On each side of a mower, an electric actuator swings a pair of levers that raise the cutting deck. You are designing the outer lever, which sits just outside the frame.

From the pivot axis, everything lies on one straight line. An M10 pivot bolt at 0 clamps the lever against the end of a 15 mm sleeve. An M10 pin at 60 mm takes the actuator. At 112 mm a 20 mm steel tube passes through and is welded in; it joins the levers of both sides.

The actuator pushes with up to 1,500 N, square to this line at worst. It acts midway between the two levers, so yours takes half. The swing is 60° in about ten seconds. The part is exposed to rain and mud. We build 800 a year.

All the forces lie in the plane of the lever, so it is a flat plate: 6 mm S355, laser-cut and welded to the tube. It is painted after welding, against rain and mud.

Its share of the load is 750 N at 60 mm, which leaves through the tube as 750 × 60 / 112 = 402 N. Bending is greatest at the actuator's pin, where the plate is 36 mm wide: 402 × 52 / 1,240 = 17 MPa. Strength is ample. The thickness gives the pin a bearing area of 60 mm² and the tube a sound weld.

The outline wraps a 20 mm radius round the pivot and 16 mm round the tube, with straight flanks between. The pivot end covers the sleeve's face fully. Bolt and pin holes are 10.3 mm, close enough to limit play in the lift. The tube's hole is 20.3 mm, so that the tube slides in before welding.

The model, in FreeCAD:

```python
"""Crank. The pivot axis is the origin; the line through the holes leans 14 degrees from +Y toward +X."""

import math
import FreeCAD as App
import Part
from FreeCAD import Vector

LEVER = 6  # plate thickness
PIN_R, TIE_R, CRANK_LEAN = 60, 112, 14
PIN_DX, PIN_DZ = PIN_R * math.sin(math.radians(CRANK_LEAN)), PIN_R * math.cos(math.radians(CRANK_LEAN))
TIE_DX, TIE_DZ = PIN_DX * TIE_R / PIN_R, PIN_DZ * TIE_R / PIN_R
TIE_D = 20


def polar(radius, angle):
    return radius * math.cos(math.radians(angle)), radius * math.sin(math.radians(angle))


def link(a, radius_a, b, radius_b):
    """A face round two circles."""
    way = math.degrees(math.atan2(b[1] - a[1], b[0] - a[0]))
    spread = math.degrees(math.acos((radius_a - radius_b) / math.dist(a, b)))
    rim = lambda centre, radius, angle: Vector(*centre, 0) + Vector(*polar(radius, way + angle), 0)
    edges = [
        Part.Arc(rim(a, radius_a, spread), rim(a, radius_a, 180), rim(a, radius_a, -spread)).toShape(),
        Part.LineSegment(rim(a, radius_a, -spread), rim(b, radius_b, -spread)).toShape(),
        Part.Arc(rim(b, radius_b, -spread), rim(b, radius_b, 0), rim(b, radius_b, spread)).toShape(),
        Part.LineSegment(rim(b, radius_b, spread), rim(a, radius_a, spread)).toShape(),
    ]
    return Part.Face(Part.Wire(edges))


top, top_r = (TIE_DX, TIE_DZ), 16
plate = link((0, 0), 20, top, top_r).extrude(Vector(0, 0, LEVER))
plate = plate.cut([
    Part.makeCylinder(TIE_D / 2 + 0.15, LEVER + 2, Vector(*top, -1)),
    Part.makeCylinder(10.3 / 2, LEVER + 2, Vector(PIN_DX, PIN_DZ, -1)),  # crank pin
    Part.makeCylinder(10.3 / 2, LEVER + 2, Vector(0, 0, -1)),
])

result = plate
Part.show(result)
```
